A child-like face for a reception robot, 100 a year. Datum: the middle of the nod axis; x sideways, y backward, z up; mm.

- Rear shell: joint at y = -6, head about 194 wide. Screws from behind at (±62, z 13) and (±66, z 83).
- Head bracket: its front face at y = -45, with screws at x 10 and 24, z 88 and 104.
- Neck: a ball of radius 70 about the datum, flat sides 89 apart, cut off at z 10. The head nods 17 degrees each way over it, and no finger may enter.
- Eyes: oval lenses 28 × 37, centred at (±40, -81, 48), turned 16 degrees outward. Each has a 33 × 42 flange, 5 behind its base.
- Eye boards: 14 behind the lens bases, holes 54 apart.
- A headband covers the upper edge from z 90 at x = y = 0, rising 11.5 degrees to the brow.

Bosses point in three directions here: back to the rear shell, back to the bracket, and along two eyes turned 16 degrees apart from straight ahead. A mould would need slides for the eyes, so at 100 a year the shell is sintered in PA12, then filled, sanded and painted. The wall is 2.5 mm.

The underside is cut by the neck's ball grown by 1.5 mm. Both surfaces share the nod axis, so the gap stays at 1.5 mm and never opens for a finger.

Each eye opening is 0.2 mm larger than its lens all round, in a thickened rim. The lens goes in from behind until its flange meets the rim, where it is glued. Bosses above and below take the eye board.

At the joint, a 4 mm tongue laps inside the rear shell with 0.4 mm of play and keeps the seam in line. The upper edge runs 16 mm up behind the headband, so it needs no finish.

The model, in CadQuery:

```python
"""Face shell. Here z is the height over the floor: the brief's datum, the middle of the nod axis, lies at (0, 0, 1115)."""

import math
import cadquery as cq

LEFT, RIGHT = 1, -1
HANDS = (LEFT, RIGHT)
WALL = 2.5  # of the shells
GAP = 0.4
PILOT = 2.4
BOSS = 7.5
CHEST_TOP = 1059
HEAD = [(1076, -26, 26, -52, 20, 2), (1081, -47, 47, -68, 42, 2.1), (1091, -64, 64, -78, 60, 2.2), (1114, -81, 81, -86, 79, 2.3), (1152, -90, 90, -90, 94, 2.4), (1197, -97, 97, -94, 98, 2.3), (1225, -95, 95, -93, 96, 2.2), (1250, -87, 87, -87, 89, 2.1), (1278, -66, 66, -67, 68, 2), (1293, -41, 41, -41, 42, 2), (1300, -10, 10, -10, 10, 2)]
BAND = cq.Plane.XY((0, 0, 1205)).rotated((-11.5, 0, 0))  # the headband's lower edge, which rises to the brow
BAND_SEAT = 16
HEAD_SEAM = -6
EYE_X, EYE_Z, EYE_W, EYE_H, EYE_Y, EYE_TURN = 40, 1163, 28, 37, -81, 16
NOSE_Z, NOSE_OUT = 1138, 11
NECK_D = 88
GUARD_R = 70
GUARD_W = 89
GUARD_RISE = 10
GUARD_GAP = 1.5
NOD_Z = 1115
FACE_Y, FACE_SCREWS, HEAD_SCREWS = -45, [(x, z) for x in (10, 24) for z in (1203, 1219)], [(62, 1128), (66, 1198)]
EYE_BOARD_Z = -14
EYE_PITCH = 54


def paired(points):
    """Each point, and its twin on the other side."""
    return [(hand * p[0], *p[1:]) for hand in HANDS for p in points]


def rounds(plane, points, d, low, high):
    """Bosses or holes at points of the plane, from low to high over it."""
    return cq.Workplane(plane).workplane(offset=low).pushPoints(points).circle(d / 2).extrude(high - low)


def running(lengths):
    """The running total of the lengths, from 0."""
    ends = [0]
    for length in lengths:
        ends.append(ends[-1] + length)
    return ends


def stretch(ends, at):
    """The index of the stretch between two ends in which this length falls."""
    return min(sum(end <= at for end in ends), len(ends) - 1) - 1


def even(rows, step):
    """Rows at even steps, on curves that pass through the given ones and never overshoot them."""
    runs = [math.hypot(b[0] - a[0], max(abs(v - u) for u, v in zip(a[1:5], b[1:5]))) for a, b in zip(rows, rows[1:])]
    rates = [[(v - u) / h for u, v in zip(a, b)] for a, b, h in zip(rows, rows[1:], runs)]
    slopes = [rates[0], *([2 * p * q / (p + q) if p * q > 0 else 0 for p, q in zip(a, b)] for a, b in zip(rates, rates[1:])), rates[-1]]
    ends, count, out = running(runs), max(round(sum(runs) / step), 3), []
    for i in range(count + 1):
        k = stretch(ends, ends[-1] * i / count)
        t, h = (ends[-1] * i / count - ends[k]) / runs[k], runs[k]
        out.append([(1 + 2 * t) * (1 - t) ** 2 * a + t * (1 - t) ** 2 * h * p + t * t * (3 - 2 * t) * b + t * t * (t - 1) * h * q for a, b, p, q in zip(rows[k], rows[k + 1], slopes[k], slopes[k + 1])])
    return out


def spaced(points, shares):
    """Points at these shares of a polyline's length."""
    run = running(math.dist(a, b) for a, b in zip(points, points[1:]))
    spots = [(stretch(run, s * run[-1]), s * run[-1]) for s in shares]
    return [cq.Vector(*(a + (b - a) * (s - run[i]) / (run[i + 1] - run[i]) for a, b in zip(points[i], points[i + 1]))) for i, s in spots]


def girth(row, count, relief, crowd):
    """Points round one row, from the middle of its back. relief shifts them in y; crowd gathers them at the front."""
    z, x0, x1, y0, y1, n = row
    fine = []
    for k in range(361):
        s, c = math.sin(math.radians(k)), math.cos(math.radians(k))
        r = (abs(s) ** n + abs(c) ** n) ** (-1 / n)
        x, y = (x0 + x1) / 2 - (x1 - x0) / 2 * r * s, (y0 + y1) / 2 + (y1 - y0) / 2 * r * c
        fine.append((x, relief(x, y, z), z))
    return spaced(fine, [k / count + crowd * math.sin(math.tau * k / count) / math.tau for k in range(count)])


def sunk(grid, depth):
    """The grid of points moved into its surface by depth."""
    near = lambda line, k, wrap: line[(k + 1) % len(line)] - line[k - 1] if wrap else line[min(k + 1, len(line) - 1)] - line[max(k - 1, 0)]
    columns = list(zip(*grid))
    return [[p - near(line, j, True).cross(near(columns[j], i, False)).normalized() * depth for j, p in enumerate(line)] for i, line in enumerate(grid)]


def hoop(points):
    return cq.Wire.assembleEdges([cq.Edge.makeSpline(points, periodic=True, parameters=[float(k) for k in range(len(points) + 1)])])


def skin(rows, depth, step, count, **words):
    """The smooth solid through the rows, or the one that lies depth inside it (outside, if negative)."""
    grid = sunk([girth(row, count, **words) for row in even(rows, step)], depth)
    for k in (0, -1):
        level = sum(p.z for p in grid[k]) / count
        grid[k] = [cq.Vector(p.x, p.y, level) for p in grid[k]]
    return cq.Workplane(obj=cq.Solid.makeLoft([hoop(line) for line in grid]))


def bell(*ratios):
    return math.exp(-sum(r * r for r in ratios))


def features(x, y, z):
    """The nose, the hollows of the eyes, and the cheeks."""
    nose = NOSE_OUT * bell(x / (11 - 4 * min(max((z - NOSE_Z) / 25, 0), 1)), (z - NOSE_Z) / (26 if z > NOSE_Z else 8))
    hollow = 4 * bell((abs(x) - EYE_X + 4) / 22, (z - EYE_Z) / 24)
    cheek = 2.5 * bell((abs(x) - EYE_X) / 24, (z - NOSE_Z + 10) / 16)
    return y - (nose + cheek - hollow) * (y < 0)


def head_body(depth=0.0):
    return skin(HEAD, depth, step=6, count=64, relief=features, crowd=0.55)


def slab(body, low, high):
    """What lies between two distances behind the seam."""
    room = cq.Workplane("XY").box(300, high - low, 400, centered=(True, False, True))
    return body.intersect(room.translate((0, HEAD_SEAM + low, EYE_Z)))


def lip(length=4):
    """A tongue that stands on the shell's edge at the seam and laps inside the next shell."""
    return (
        slab(head_body(WALL - 1), -length, 0)
        .union(slab(head_body(WALL + GAP), 0, length))
        .cut(slab(head_body(WALL + 2), -length - 1, length + 1))
    )


FACE_SEAM = cq.Plane.XZ((0, HEAD_SEAM, 0))
EYES = [cq.Plane.XZ((hand * EYE_X, EYE_Y, EYE_Z)).rotated((0, hand * EYE_TURN, 0)) for hand in HANDS]
EYE_SEATS = [(0, y) for y in (-EYE_PITCH / 2, EYE_PITCH / 2)]
FACE_SEATS = cq.Plane.XZ((0, FACE_Y, 0))


def oval(plane, width, height, low, high):
    return cq.Workplane(plane).workplane(offset=low).ellipse(width / 2, height / 2).extrude(high - low)


def neck_ball(grow=0.0):
    """A ball about the nod axis, with flat sides, cut off a little above its middle."""
    ball = cq.Workplane("XY").sphere(GUARD_R + grow).rotate((0, 0, 0), (0, 1, 0), -90).translate((0, 0, NOD_Z))
    sides = (
        cq.Workplane("XY", origin=(0, 0, CHEST_TOP))
        .rect(GUARD_W + 2 * grow, 2 * NECK_D)
        .extrude(NOD_Z + GUARD_RISE - CHEST_TOP)
    )
    return ball.intersect(sides)


pillars = paired(HEAD_SCREWS)

inside = (
    head_body(WALL)
    .cut(rounds(FACE_SEAM, pillars, BOSS, 0, 100))
    .cut(rounds(FACE_SEATS, FACE_SCREWS, BOSS, 0, 100))
)
for eye in EYES:
    inside = inside.cut(oval(eye, EYE_W + 9, EYE_H + 8, -5, 15))
    inside = inside.cut(rounds(eye, EYE_SEATS, 7, EYE_BOARD_Z, EYE_BOARD_Z + 25))

face = (
    slab(head_body(), -200, 0)
    .cut(inside)
    .union(lip())
    .cut(cq.Workplane(BAND).workplane(offset=BAND_SEAT).rect(400, 400).extrude(200))
    .cut(neck_ball(GUARD_GAP))
    .cut(rounds(FACE_SEAM, pillars, PILOT, 0, 12))
    .cut(rounds(FACE_SEATS, FACE_SCREWS, PILOT, 0, 12))
)
for eye in EYES:
    face = face.cut(oval(eye, EYE_W + 0.4, EYE_H + 0.4, -6, 15))
    face = face.cut(rounds(eye, EYE_SEATS, PILOT, EYE_BOARD_Z, EYE_BOARD_Z + 9))

result = face
```
